All cables of a robot arm meet in this enclosure behind its base, which also shelters a circuit board from dust. Measure from the middle of the front wall's foot: x back, y up, z sideways. The arm's cables enter the front through a 50 mm hole at y 58.5, z −100, where a gland has two M6 screws 76 apart. At the rear, a power connector needs a 112 × 36 opening centred on y 58.5, z −80, with M4 screws at ±65 and ±16; two sockets need 20.5 mm holes at y 73.5, z 30 and 110. The 160 × 110 board has six M3 fixings, in two rows 100 apart, at 5, 66 and 155 from its end towards the power connector, and must come out from above. A bracket below offers M6 threads at x 110, z ±60. An earth stud is needed. Room is 400 wide, 200 deep and 150 high; 150 a year.

The connector and the board decide the width. Side by side they take z −150 to 160, so the shell is 340 long, 167 deep and 117 high over the middle of its sheet.

At 150 a year a bent shell needs no tooling. One 3 mm DC01 blank is laser cut with every opening and folded into a trough; separate ends close it.

The top edges turn inward by 22 mm. They stiffen the walls and give a lid and its gasket a flat seat, and the 123 mm between them still lets the 110 mm board out.

The board's six M3 threads are cut straight into the floor. M4, M5 and M6 would get few turns in 3 mm, so those places are holes for self-clinching nuts: six for the lid, four at the connector, two at the gland and one for the earth stud. Two plain 6.6 mm holes in the floor meet the bracket.

CAD program (CadQuery, mm):

```python
"""Junction box."""

import cadquery as cq

CLEARANCE = {3: 3.4, 4: 4.5, 5: 5.5, 6: 6.6, 8: 9, 10: 11, 12: 13.5, 16: 17.5, 20: 22}
CLINCH = {4: (5.4, 7.9, 2), 5: (6.4, 8.7, 2), 6: (8.7, 11, 4)}  # self-clinching nuts: hole, body, height
GLAND_PITCH = 76


def grid(xs, ys):
    return [(x, y) for x in xs for y in ys]


def disc(d, wall, spots):
    return wall.pushPoints(spots).circle(d / 2).extrude(2 * BOX_T)


def clinched(m, wall, spots):
    """Threads in thin sheet become holes for self-clinching nuts."""
    return disc(CLINCH[m][0], wall, spots)


ENTRY_Y = -100
ENTRY_Z = 250
BOX_Z = 191.5
BOX_DEPTH = 167
BOX_H = 117
BOX_HALF = 170
BOX_LIP = 22
BOX_T = 3
BOX_R = 4
BOARD_MIDDLE = 80
BOARD_HOLES = grid((-75, 14, 75), (-50, 50))
ENTRY_S = ENTRY_Z - BOX_Z
DATA_SOCKETS = (30, 110)
X30_Z, LID_SCREW_Z = -80, (-140, 0, 140)
X30_SCREWS = grid((-16, 16), (-65, 65))  # housing size 24B

# sketch planes just beside each wall, for cuts of twice the sheet thickness
FRONT = cq.Workplane("YZ", origin=(-BOX_T, 0, 0))
REAR = cq.Workplane("YZ", origin=(BOX_DEPTH - BOX_T, 0, 0))
BASE = cq.Workplane("XZ", origin=(0, BOX_T, 0))
LIPS = cq.Workplane("XZ", origin=(0, BOX_H + BOX_T, 0))

# folded sheet, open between the lips
middle = (BOX_DEPTH / 2, BOX_H / 2, 0)
inside = (
    cq.Workplane("XY")
    .box(BOX_DEPTH - BOX_T, BOX_H - BOX_T, 2 * BOX_HALF)
    .edges("|Z")
    .fillet(BOX_R)
    .translate(middle)
)
opening = (
    cq.Workplane("XY")
    .box(BOX_DEPTH - 2 * BOX_LIP, 2 * BOX_T, 2 * BOX_HALF)
    .translate((BOX_DEPTH / 2, BOX_H, 0))
)
box = (
    cq.Workplane("XY")
    .box(BOX_DEPTH + BOX_T, BOX_H + BOX_T, 2 * BOX_HALF)
    .edges("|Z")
    .fillet(BOX_R + BOX_T)
    .translate(middle)
    .cut(inside)
    .cut(opening)
)

# cable entry, fixing holes, data sockets and the X30 window
box = (
    box.cut(disc(50, FRONT, [(ENTRY_S, ENTRY_Y)]))
    .cut(disc(CLEARANCE[6], BASE, grid([110], (-60, 60))))
    .cut(disc(20.5, REAR, grid([ENTRY_S + 15], DATA_SOCKETS)))
    .cut(REAR.center(ENTRY_S, X30_Z).rect(36, 112).extrude(2 * BOX_T))
)

# lid, gland, board, earth and X30 screws
box = (
    box.cut(clinched(4, LIPS, grid((BOX_LIP - 7, BOX_DEPTH - BOX_LIP + 7), LID_SCREW_Z)))
    .cut(clinched(6, FRONT, grid([ENTRY_S], (ENTRY_Y - GLAND_PITCH / 2, ENTRY_Y + GLAND_PITCH / 2))))
    .cut(disc(3, BASE, [(BOX_DEPTH / 2 + y, BOARD_MIDDLE - x) for x, y in BOARD_HOLES]))
    .cut(clinched(5, BASE, [(110, -152)]))
    .cut(clinched(4, REAR, [(ENTRY_S + s, X30_Z + z) for s, z in X30_SCREWS]))
)

result = box
```
